Between the copper and the iron of a 400 V motor, each of twelve stator slots needs insulation that stands needle winding and a winding temperature of 130 °C, with at least 4 mm of creepage to the iron at both ends. The stack is 109.2 mm long. Measured from the motor's axis along the 12 mm wide parallel teeth, a slot runs from 43.4 to 58.2 mm, with 0.5 mm corners and a 3 mm mouth at radius 42; end insulators continue the same outline, with saddles 4 mm high. After winding, a glass-epoxy wedge 8 mm wide and 117 mm long shuts the mouth from inside, and needs an insulated edge to lie on at either side. We use 36,000 a year, and every tenth of a millimetre of thickness costs room for copper.

I take PPSU film, good for about 160 °C in long service, which leaves 30 K above the winding's limit. At 0.25 mm it takes little from the copper. A steel-rule die cuts the flat blank and a hot form folds it, with no costly tool.

The liner is 117.2 mm long: the stack plus 4 mm at each end. It thus ends level with the insulators' saddles and gives the creepage asked for.

Five folds follow the slot's sides and its shallow peaked back, with 0.5 mm outside corners to match the iron. Both edges turn in under the tooth tips and stop 0.3 mm short of the mouth's corners. Inside the slot the wire then lies on film, and the needle's opening stays clear. Those last 0.3 mm of tooth tip are bare, so a wire at the film's edge would be only the film's 0.25 mm from iron, and the wedge, which lies on the two turned-in edges, must close every slot.

CAD program (build123d, mm):

```python
"""Slot liner. Runs on through both end insulators to the top of their saddles."""

from math import cos, radians, sin
from build123d import *

STATOR_BORE = 81
SLOTS = 12
SHEET = 0.35
SHEETS = 312
TOOTH_W, SLOT_MOUTH, TIP_R, SLOT_IN, SLOT_OUT = 12, 3, 42, 43.4, 58.2
SLOT_ROUND = 0.5
LINER_T = 0.25
CREEPAGE = 4  # from winding to iron: IEC 60664-1 at 400 V, group III
STACK_L = SHEET * SHEETS
LINER_L = STACK_L + 2 * CREEPAGE
HALF_PITCH = 180 / SLOTS


def outline(points, plane=Plane.XY):
    """A sketch through the points; a third number rounds that corner."""
    with BuildSketch() as sketch:
        with BuildLine():
            Polyline([p[:2] for p in points], close=True)
        make_face()
        for x, y, radius in (p for p in points if len(p) > 2):
            fillet(sketch.vertices().sort_by_distance((x, y, 0))[0], radius)
    face = sketch.faces()[0]
    return plane * (face if face.normal_at().Z > 0 else -face)


def rotated(point, angle):
    x, y = point[:2]
    return (x * cos(radians(angle)) - y * sin(radians(angle)), x * sin(radians(angle)) + y * cos(radians(angle)), *point[2:])


def mirrored(half):
    return half + [(p[0], -p[1], *p[2:]) for p in half[::-1] if abs(p[1]) > 1e-6]


def stator_slot():
    """The slot on +X, between two parallel teeth."""
    side = [rotated((u, TOOTH_W / 2, SLOT_ROUND), -HALF_PITCH) for u in (SLOT_IN, SLOT_OUT)]
    return mirrored([(STATOR_BORE / 2 - 2, -SLOT_MOUTH / 2), (TIP_R, -SLOT_MOUTH / 2), *side, (SLOT_OUT / cos(radians(HALF_PITCH)), 0)])


def liner_side(inset):
    """The slot liner's outer or inner face, so far from the iron: from the lip under one tooth tip round to the other."""
    mouth, *corners = [Vector(p[:2]) for p in stator_slot()[1:6]]
    path = [mouth + (corners[0] - mouth).normalized() * 0.3, *corners]
    normals = [Vector(0, 0, 1).cross(b - a).normalized() for a, b in zip(path, path[1:])]
    shifts = [normals[0], *((a + b) / (1 + a.dot(b)) for a, b in zip(normals, normals[1:4]))]
    lip, *bends = [p + shift * inset for p, shift in zip(path, shifts)]
    return mirrored([(lip.X, lip.Y), *((p.X, p.Y, SLOT_ROUND - inset) for p in bends)])


with BuildPart() as liner:
    extrude(outline(liner_side(0) + liner_side(LINER_T)[::-1]), LINER_L)

result = liner.part
```
